Two folding blades swing on this hub, which a rotor shaft drives at 7,800 rpm with up to 4.9 mN·m. Each blade pulls outward with 9 N. Annual need is 1,200,000, four for each drone.

Datum: the rotor's axis at the top of the arm's pod, z up, in mm.

- Shaft: 1.38 diameter, knurled, ends at z 2.2. The hub is pressed on and must not come off.
- Arm: a recess 4.5 wide goes down to a web at z -1.4. In flight the hub floats 0.06 above the web; when someone pushes the propeller down, the hub must land there. Its height is set in assembly with a 0.4 feeler on the pod's top.
- Blades: eyes 5.6 across and 1.9 thick, bore 2.8, 6.4 from the axis, centred at z 4.95. They fold freely by 90° each way.
- Cap over the blades: underside at z 6.0, held by one central 1.4 screw, with a 1.7 hole above each blade pivot. The screw must carry no torque.

Blades, shaft and arm all meet here, and every shape points up or down, so one ABS moulding without slides does it.

A plate 19.4 x 6.6 mm and 1.2 mm thick carries two 2.6 mm posts. They are 2.1 mm high, which gives the eyes 0.2 mm of room. A blade's 9 N at mid-height bends a post with 32 x 9 x 1.05/(π x 2.6³) = 5.5 MPa, even without help from the cap. The posts go on as 1.6 mm tips into the cap's holes and keep it from turning, so its screw only holds it down.

In the middle a 3.8 mm stem reaches down into the arm's recess and lands on the web. Its bore is 0.012 mm under the shaft's size and grips the knurl over about 3 mm.

Round the stem I add a skirt of 8 mm, which ends 0.4 mm above the pod. The feeler fits under it, and it keeps coarse grit away from the shaft. Hair and finer grit can still get in through the gap. A block between the posts takes the cap's screw.

The part in FreeCAD (millimetres):

```python
"""Propeller hub. z = 0 is the arm's seam, 12.5 under the pod's top."""

import math
import FreeCAD as App
import Part
from FreeCAD import Vector

SIDES = (1, -1)
WALL = 1
DRAFT, RIB_DRAFT = 1, 0.6
SMALL_PILOT = 1.1
POD_CROWN = 12.5
END_FLOAT = 0.06
BUSH_L = 2
SHAFT_Z = -1.5
SHAFT_L = 16.2
TIP_D = 1.38
KNURL_GRIP = 0.012  # the bores are this much under the plain size; the knurls' crests, which bite 0.08, are not drawn
UPPER_BUSH_Z = 8.1
WEB_Z = UPPER_BUSH_Z + BUSH_L + WALL
HUB_Z, HUB_BOSS_D, PLATE_Z, PLATE_TOP, CAP_Z, CAP_TOP = WEB_Z + END_FLOAT, 8, 15.2, 16.4, 18.5, 20.1
FEELER, HUB_BORE_TOP = 0.4, SHAFT_Z + SHAFT_L + 0.3  # a feeler under the hub's skirt sets the end float, and the shaft doesn't bottom
HUB_W, PIN_X, PIN_D = 6.6, 6.4, 2.6


def tan(degrees):
    return math.tan(math.radians(degrees))


def oblong(x, y, r, z):
    """A rounded rectangle's wire about the z axis, from half its length, half its width and its corner radius."""
    centres = [(x - r, y - r), (r - x, y - r), (r - x, r - y), (x - r, r - y)]
    arcs = [Part.makeCircle(r, Vector(cx, cy, z), Vector(0, 0, 1), 90 * k, 90 * k + 90) for k, (cx, cy) in enumerate(centres)]
    edges = []
    for arc, after in zip(arcs, arcs[1:] + arcs[:1]):
        edges += [arc, Part.makeLine(arc.Vertexes[-1].Point, after.Vertexes[0].Point)]
    return Part.Wire(edges)


def drafted(x, y, r, z0, z1, draft=DRAFT):
    """Has its outline at z0 and narrows toward z1."""
    inset = abs(z1 - z0) * tan(draft)
    return Part.makeLoft([oblong(x, y, r, z0), oblong(x - inset, y - inset, r - inset, z1)], True, True)


def turned(profile, at=(0, 0)):
    """A profile (r, z) revolved about an upright axis."""
    points = [Vector(at[0] + r, at[1], z) for r, z in profile]
    face = Part.Face(Part.makePolygon(points + points[:1]))
    return face.revolve(Vector(*at, 0), Vector(0, 0, 1), 360)


def post(at, d, z0, z1, lead=0, draft=RIB_DRAFT):
    """Stands on z0 and has its diameter at the tip, z1, with a lead-in chamfer."""
    tip = [(d / 2, z1 - math.copysign(lead, z1 - z0)), (d / 2 - lead, z1)] if lead else [(d / 2, z1)]
    return turned([(0, z0), (d / 2 + abs(z1 - z0) * tan(draft), z0), *tip, (0, z1)], at)


def bore(at, d, z0, z1, lead=0, draft=0):
    """Opens at z0, with a lead-in chamfer, and has its diameter at the far end, z1."""
    r = d / 2 + abs(z1 - z0) * tan(draft)
    mouth = [(r + lead, z0), (r, z0 + math.copysign(lead, z1 - z0))] if lead else [(r, z0)]
    return turned([(0, z0), *mouth, (d / 2, z1), (0, z1)], at)


hub = drafted(PIN_X + HUB_W / 2, HUB_W / 2, HUB_W / 2 - 0.3, PLATE_TOP, PLATE_Z)
hub = hub.fuse(post((0, 0), HUB_BOSS_D, PLATE_TOP, POD_CROWN + FEELER, 0.3)).removeSplitter()
hub = hub.cut(bore((0, 0), HUB_BOSS_D - 2, POD_CROWN, PLATE_Z, 0, DRAFT))
hub = hub.fuse(post((0, 0), 3.8, PLATE_Z, HUB_Z, 0.2)).removeSplitter()
hub = hub.fuse(drafted(1.7, 2.2, 1, PLATE_TOP, CAP_Z)).removeSplitter()
for side in SIDES:  # the pins' tips key the cap, so that no torque reaches its screw
    hub = hub.fuse(post((side * PIN_X, 0), PIN_D, PLATE_TOP, CAP_Z, 0, 0))
    hub = hub.fuse(post((side * PIN_X, 0), 1.6, CAP_Z, CAP_TOP - 0.5, 0.2, 0))
hub = hub.cut(bore((0, 0), TIP_D - KNURL_GRIP, HUB_Z, HUB_BORE_TOP, 0.2))
hub = hub.cut(bore((0, 0), SMALL_PILOT, CAP_Z, HUB_Z, 0.2))

result = hub.removeSplitter()
Part.show(result)
```
